People can reach into the top of a lift shaft while a plate comes down on it. Design the half of the cover on the +y side; a second half meets it at y = 0. The origin is on the column's axis, level with the plate's underside at the bottom of its stroke.

A hand must fit between plate and cover without being crushed: 100 mm (ISO 13854). The plate can run 15 mm below its stroke before it meets its stop, and a rubber safety edge hangs 20 mm under its rim. The column is 150 mm square and slides through. So does an energy chain, 20 mm in x by 60 mm in y, centred on x = -230. In front, a fixed plate stands at x = 111.5. The column's guides lie between the two, out to y = 69, and have a cover of their own.

The side wall of the mast has its inner face at y = 140, with two 5.5 mm holes at x = -110 and 55, both 27.5 mm down. They can only be reached from outside the wall. The opening above ends at x = -283, and fixed rails lie 5.5 mm down.

Two hundred a year.

The cover becomes half a tray, laser-cut and bent from 1.5 mm DC01, since it only has to keep hands out. Its floor lies 136 mm under the plate at the bottom of its stroke. With the plate on its stop, 136 - 15 - 20 = 101 mm is left under the rubber edge, 1 mm more than the hand needs. A floor 106 mm under the plate would leave only 71 mm there, 29 mm too little.

The floor is cut back to 79 mm from the column's axis, which leaves 4 mm beside the column. A notch clears the chain by 3 mm. The inner edge stops at y = 0.5, so the two halves meet with a 1 mm gap. The second half's designer is asked to put its floor 136 mm under the plate too, since a hand can reach in on either side.

Two walls, 130 mm high, are folded up. The long one lies flat against the mast's side and has two holes for clinch nuts, because the screws come from outside. The back one stands at x = -292, 9 mm behind the opening's edge, so the tray reaches past that edge. Both end 2 mm below the level of the fixed rails. Near their shared corner the bend lines stop short, so that the folds do not tear.

The model, in FreeCAD:

```python
"""The half tray on the +y side. z counts from the ground: the plate's underside, at the bottom of its stroke, is at z = 1166."""

import math
import FreeCAD as App
import Part
from FreeCAD import Vector

CABINET_TOP = 1167
SHEET, BEND_R = 1.5, 2
OPENING_X = -283
COLUMN = 150
RAIL_SEAT = 1.5
BLOCK_SEAT = 2
GUIDE_HEIGHT = 40
GUIDE_X = COLUMN / 2 - RAIL_SEAT
MAST_X = GUIDE_X + GUIDE_HEIGHT - BLOCK_SEAT
MAST_HALF_W, MAST_HEAD_T = 140, 5
HEAD_Z = CABINET_TOP - SHEET - MAST_HEAD_T
CHAIN_T, CHAIN_W, CHAIN_R, CHAIN_FIXED_X, CHAIN_PLAY = 20, 60, 63, -104, 3
CHAIN_X = CHAIN_FIXED_X - 2 * CHAIN_R
# With the plate on its stop, a hand still fits between its rubber edge and the floor at z (ISO 13854)
GUARD_X0, GUARD_Z, GUARD_TOP, GUARD_GAP = OPENING_X - 9, 1030, HEAD_Z - 2, 4
GUARD_SCREWS_X, GUARD_SCREW_Z = (-110, 55), HEAD_Z - 22
UP = Vector(0, 0, 1)


def make_flange(a, b, up, height, t=SHEET, r=BEND_R):
    """Folds a flange of that outside height towards up, from the blank's edge a to b (on its outer face, the blank to the left)."""
    along = b - a
    out = along.cross(up)
    out.normalize()

    def at(u, v):
        return a + out * u + up * v

    def bend(radius):
        s = radius * math.sqrt(0.5)
        return Part.Arc(at(0, t + r - radius), at(s, t + r - s), at(radius, t + r)).toShape()

    section = Part.Wire([
        bend(r + t),
        Part.makeLine(at(r + t, t + r), at(r + t, height)),
        Part.makeLine(at(r + t, height), at(r, height)),
        Part.makeLine(at(r, height), at(r, t + r)),
        bend(r),
        Part.makeLine(at(0, t), at(0, 0)),
    ])
    return Part.Face(section).extrude(along)


GUARD_X = COLUMN / 2 + GUARD_GAP
GUARD_SCREWS = [(x, GUARD_SCREW_Z) for x in GUARD_SCREWS_X]
CLINCH_HOLE = {4: 5.4, 5: 6.4}  # for self-clinching nuts

x0, x1, y, z = GUARD_X0 + SHEET + BEND_R, MAST_X - 1, MAST_HALF_W - SHEET - BEND_R, GUARD_Z - SHEET
a, b = CHAIN_X - CHAIN_T / 2 - CHAIN_PLAY, CHAIN_X + CHAIN_T / 2 + CHAIN_PLAY
slot, height = CHAIN_W / 2 + CHAIN_PLAY, GUARD_TOP - GUARD_Z + SHEET
outline = [(x0, 0.5), (a, 0.5), (a, slot), (b, slot), (b, 0.5), (-GUARD_X, 0.5), (-GUARD_X, GUARD_X), (x1, GUARD_X), (x1, y), (x0, y)]

blank = Part.Face(Part.makePolygon([Vector(p, q, z) for p, q in outline + outline[:1]]))
part = blank.extrude(Vector(0, 0, SHEET))
flanges = [make_flange(Vector(*start, z), Vector(*end, z), UP, height)
           for start, end in (((x1, y), (x0 + 2, y)), ((x0, y - 2), (x0, 0.5)))]
part = part.multiFuse(flanges).removeSplitter()

holes = [Part.makeCylinder(CLINCH_HOLE[5] / 2, SHEET, Vector(sx, MAST_HALF_W - SHEET, sz), Vector(0, 1, 0))
         for sx, sz in GUARD_SCREWS]
part = part.cut(holes)

result = part
Part.show(result)
```
